Four sealed lead-acid blocks of 44 kg travel in a rail cart and need a tray that keeps their feet from sliding; they are lowered in by crane through a hatch. Each block is 485 × 170 × 240 mm over its lid, which overhangs the case by 2 all round, and they stand side by side at 172 pitch, with a 6 mm rubber strip, 45 tall, at each end of the row's 485 mm dimension and 2 mm of play beyond that. From the tray's centre, two 100 mm wide cross members lie beneath at ±120, and M10 tie rods with nuts on the floor rise at ±120 by ±356; the space is 540 mm by 1,030 mm, and the yearly need is 120.

The tray only locates the blocks; the cross members carry them and the rods hold them down. So I fold it from 3 mm S235, laser cut, and paint it black. At this volume a press tool would not pay.

Lengthwise, the cases measure 481 mm. Adding 2 mm of play, a 6 mm strip and a 3 mm wall at each end makes 503 mm outside. The other way, the row takes 686 mm and the rods stand just beyond it, so 770 mm leaves 26 mm from each rod to the wall for a nut and spanner.

The sides are 60 mm high, enough to back the 45 mm strips while the blocks' upper parts stay free. The four sides are folded up with relieved corners left open. Four 11 mm holes, right over the cross members, let the tie rods also bolt the tray down.

The part in build123d (millimetres):

```python
"""Battery tray."""

from build123d import *

BATTERY = (485, 170, 240)
BATTERY_LID = 2
PACKER = (690, 45, 6)
NEST_PLAY = 2
TRAY_T = 3
TRAY = (BATTERY[0] + 2 * (NEST_PLAY + PACKER[2] + TRAY_T - BATTERY_LID), 770, 60)
BEARER_PITCH = 240
ROD_Y = 356
CLEAR = {3: 3.4, 4: 4.5, 5: 5.5, 6: 6.6, 8: 9, 10: 11, 12: 13.5, 16: 17.5}
SIDES = (-1, 1)
CORNERS = [(i, j) for i in SIDES for j in SIDES]


def outline(points, plane=Plane.XY):
    """A polygon; a third number on a corner rounds it."""
    with BuildSketch(plane) as sketch:
        Polygon(*[p[:2] for p in points], align=None)
        for p in points:
            if len(p) > 2:
                fillet(sketch.vertices().sort_by_distance((*p[:2], 0))[0], p[2])
    return sketch.sketch


def both_sides(half):
    return half + [(-p[0], *p[1:]) for p in reversed(half)]


def grid(width, height, at=(0, 0)):
    return [(at[0] + i * width / 2, at[1] + j * height / 2) for i, j in CORNERS]


def rectangle(x0, x1, y0, y1, *radius):
    return [(x0, y0, *radius), (x1, y0, *radius), (x1, y1, *radius), (x0, y1, *radius)]


def pan(size, t):
    """A sheet with four sides folded up at a radius of one thickness, and relieved corners."""
    length, width, depth = size
    with BuildPart() as part:
        for plane, across, along in ((Plane.XZ, length, width), (Plane.YZ, width, length)):
            wall = across / 2
            extrude(outline(both_sides([(wall, 0, 2 * t), (wall, depth), (wall - t, depth), (wall - t, t, t)]), plane), along / 2 - 2 * t, both=True)
            for side in SIDES:
                extrude(outline(rectangle(side * wall, side * (wall - t), 3 * t, depth), plane), along / 2 - t - 0.25, both=True)
    return part.part


TRAY_HOLES = grid(BEARER_PITCH, 2 * ROD_Y)

with BuildPart() as part:
    add(pan(TRAY, TRAY_T))
    with Locations(*TRAY_HOLES):
        Hole(CLEAR[10] / 2)

result = part.part
```
